Our withdrawable circuit breaker is racked 200 mm into its cubicle. On the way it has to open the shutters in front of the live contacts. We need the piece that drives them on the right side.

Heights are from the rail, depths from the front of the cubicle's locking slots, widths from the breaker's middle.

1. It drives the shutter mechanism between 76 and 154 mm high, and its rear end stands 433 mm deep.
2. The mechanism must not meet a sharp edge there.
3. It is carried by an upright steel face 294 mm from the middle. That face has two M8 threads, 101 mm high, at depths of 273 and 343 mm.
4. The cubicle's side face is 327 mm from the middle and must not be touched.
5. Indoor use, air up to 40 °C.
6. 800 a year.

The bracket has to reach 90 mm past its rear screw and present a drive face 78 mm high. A channel does both: its flanges lie at 76 and 154 mm, and they stiffen the overhanging web.

It is laser cut and folded from 3 mm S235, then zinc plated. Nothing on it needs a machined fit, and 800 a year would not pay for a press tool.

The channel opens outward. The M8 heads, 8 mm high, therefore sit between the 28 mm flanges, and the flange edges stay 5 mm clear of the cubicle's side.

At the rear, both flanges fold away from each other into tabs 20 mm wide and 13 mm high. The shutter mechanism meets their flat faces and the 6 mm radius of the bends, not the cut end of a sheet. The tabs' free corners are rounded to 7 mm.

The web has four 9 mm holes, two of which take the screws.

The part in OpenSCAD (millimetres):

```openscad
// Right shutter bracket.
// x = 0 is the face that carries it, 294 from the breaker's middle, and x runs
// outward. y = 0 lies 10 before the front of the locking slots, and y runs to
// the rear. z = 0 lies 4 below the rail.

$fn = 96;
eps = 0.01;

RAIL_Z = 4;
TONGUE_Y = 10;
SKIN = 3;
SHUTTER_Y = [267, TONGUE_Y + 433];
SHUTTER_Z = [RAIL_Z + 76, RAIL_Z + 154];
SHUTTER_SCREWS = [[283, 105], [353, 105]];

front = SHUTTER_Y[0];
rear = SHUTTER_Y[1];
low = SHUTTER_Z[0];
high = SHUTTER_Z[1];
t = SKIN;
reach = 28;

function xy(p) = [p[0], p[1]];
function heading(start, end) = (xy(end) - xy(start)) / norm(xy(end) - xy(start));
function left(way) = [-way[1], way[0]];

// The arc that rounds a right-angled corner (u, v, radius).
function corner(before, here, after) =
    let (back = heading(here, before), on = heading(here, after), r = here[2],
         centre = xy(here) + r * (back + on), steps = $fn / 4)
    [for (k = [0:steps]) let (a = 90 * k / steps)
        centre - r * (on * cos(a) + back * sin(a))];

// A closed outline; a third number rounds that corner.
module outline(points) {
    n = len(points);
    polygon([for (k = [0:n - 1])
        let (p = points[k])
        each len(p) > 2 && p[2] > 0
            ? corner(points[(k + n - 1) % n], p, points[(k + 1) % n])
            : [xy(p)]]);
}

// The section of a folded sheet that lies on the left of the path, with
// square bends to the left; the inside radius is one thickness.
module folded(t, path) {
    last = len(path) - 1;
    sides = [for (k = [0:last - 1]) left(heading(path[k], path[k + 1]))];
    near = [for (k = [0:last])
        [path[k][0], path[k][1], k > 0 && k < last ? 2 * t : 0]];
    far = [for (k = [last:-1:0])
        let (side = k == 0 ? sides[0]
                  : k == last ? sides[last - 1]
                  : sides[k - 1] + sides[k],
             p = path[k] + t * side)
        [p[0], p[1], k > 0 && k < last ? t : 0]];
    outline(concat(near, far));
}

// Extrudes a (y, z) section along x.
module pad_x(start, end) {
    translate([start, 0, 0]) rotate([90, 0, 90])
        linear_extrude(end - start) children();
}

// Extrudes an (x, z) section along y.
module pad_y(start, end) {
    translate([0, end, 0]) rotate([90, 0, 0])
        linear_extrude(end - start) children();
}

module channel() {
    difference() {
        union() {
            pad_y(front, rear - 12)
                folded(t, [[reach, high], [0, high], [0, low], [reach, low]]);
            pad_x(8, reach)
                folded(t, [[rear - 12, high - t], [rear, high - t], [rear, high + 4]]);
            pad_x(8, reach)
                folded(t, [[rear, low - 4], [rear, low + t], [rear - 12, low + t]]);
            pad_y(rear - t, rear)
                outline([[8, high + 4], [reach, high + 4], [reach, high + 13, 7], [8, high + 13, 7]]);
            pad_y(rear - t, rear)
                outline([[8, low - 4], [8, low - 13, 7], [reach, low - 13, 7], [reach, low - 4]]);
        }
        pad_x(-eps, t + eps)
            for (spot = SHUTTER_SCREWS, rise = [0, 33])
                translate(spot + [0, rise]) circle(d = 9);
    }
}

channel();
```
